- Holds a laser scanner, head down, in the nose of a patrol robot, so that it looks out through a narrow slot.
- Datum: front face of the robot's upright steel end plate, centre plane, ground.
- The scanner weighs 170 g. Its flat mounting face points up, at 172 mm height, centred 64 mm ahead of the plate. It has four M4 threads on a 36 mm square.
- The plate offers two M5 threads, 18 mm to each side of the centre, at 200 mm height. They are reached from the front.
- Rough paving shakes it; allow 5 g. The scan must stay level.
- Damp air, no direct rain.
- 50 a year.

A level face ahead of an upright one asks for an angle, so I laser-cut a strip of 3 mm aluminium 5052 and bend it once. This alloy takes a 3 mm inside radius without cracking and needs no paint in damp air.

The strip is 60 mm wide. Its shelf reaches 89 mm forward with its underside at 172 mm, where the scanner hangs from four screws put in from above. The upright rises to 210 mm, 10 mm past the M5 holes.

Strength is no issue: 170 g at 5 g is 8.3 N, and at 64 mm that bends the sheet with 0.53 N m, or 7 MPa across its screw holes.

Stiffness matters more, since the scan must stay level. Under the scanner's weight, shelf and upright together give about 0.03 mm, which puts the natural frequency near 90 Hz, well above the slow pitching of the robot. So I leave out gussets and side flanges.

CAD program (build123d, mm):

```python
"""Scanner bracket. The end plate's front face is at y = -260, and -Y is ahead; x = 0 is the centre plane, z = 0 the ground."""

from build123d import *

PLATE_T = 3
END_Y = (-260, 265)
CLEAR = {3: 3.4, 4: 4.5, 5: 5.5, 6: 6.6, 8: 9}  # ISO 273 medium
SCANNER_Y, SCANNER_TOP, SCANNER_HOLES, BRACKET_SCREW = -324, 172, 36, (18, 200)


def rod(d, start, way, length):
    return Solid.make_cylinder(d / 2, length, Plane(start, z_dir=way))


def grid(dx, dy, x=0, y=0):
    return [(x + i * dx / 2, y + j * dy / 2) for i in (1, -1) for j in (1, -1)]


def bent(line, t, r):
    """The section of a bent sheet: t thick about a line of square corners, inside radius r."""
    ways = [Vector(b[0] - a[0], b[1] - a[1]).normalized() for a, b in zip(line, line[1:])]
    sides, radii = {1: [], -1: []}, []
    for k, point in enumerate(line):
        before, after = ways[max(k - 1, 0)], ways[min(k, len(ways) - 1)]
        turn = round(before.cross(after).Z)
        left = Vector(-before.Y, before.X) + Vector(-after.Y, after.X) * abs(turn)
        for s in sides:
            sides[s].append(Vector(*point) + left * (s * t / 2))
            if turn:
                radii.append((sides[s][-1], r if s == turn else r + t))
    with BuildSketch() as section:
        Polygon(*sides[-1], *sides[1][::-1], align=None)
        for corner, radius in radii:
            fillet(section.vertices().sort_by_distance(corner)[0], radius)
    return section.sketch


def both_sides(x, *rest):
    return [(x, *rest), (-x, *rest)]


y, z = END_Y[0] - PLATE_T / 2, SCANNER_TOP + PLATE_T / 2
with BuildPart() as bracket:
    with BuildSketch(Plane.YZ):
        add(bent([(SCANNER_Y - 25, z), (y, z), (y, BRACKET_SCREW[1] + 10)], PLATE_T, PLATE_T))
    extrude(amount=30, both=True)
    for x, v in grid(SCANNER_HOLES, SCANNER_HOLES, 0, SCANNER_Y):
        add(rod(CLEAR[4], (x, v, SCANNER_TOP), (0, 0, 1), PLATE_T), mode=Mode.SUBTRACT)
    for x, v in both_sides(*BRACKET_SCREW):
        add(rod(CLEAR[5], (x, END_Y[0], v), (0, -1, 0), PLATE_T), mode=Mode.SUBTRACT)

result = bracket.part
```
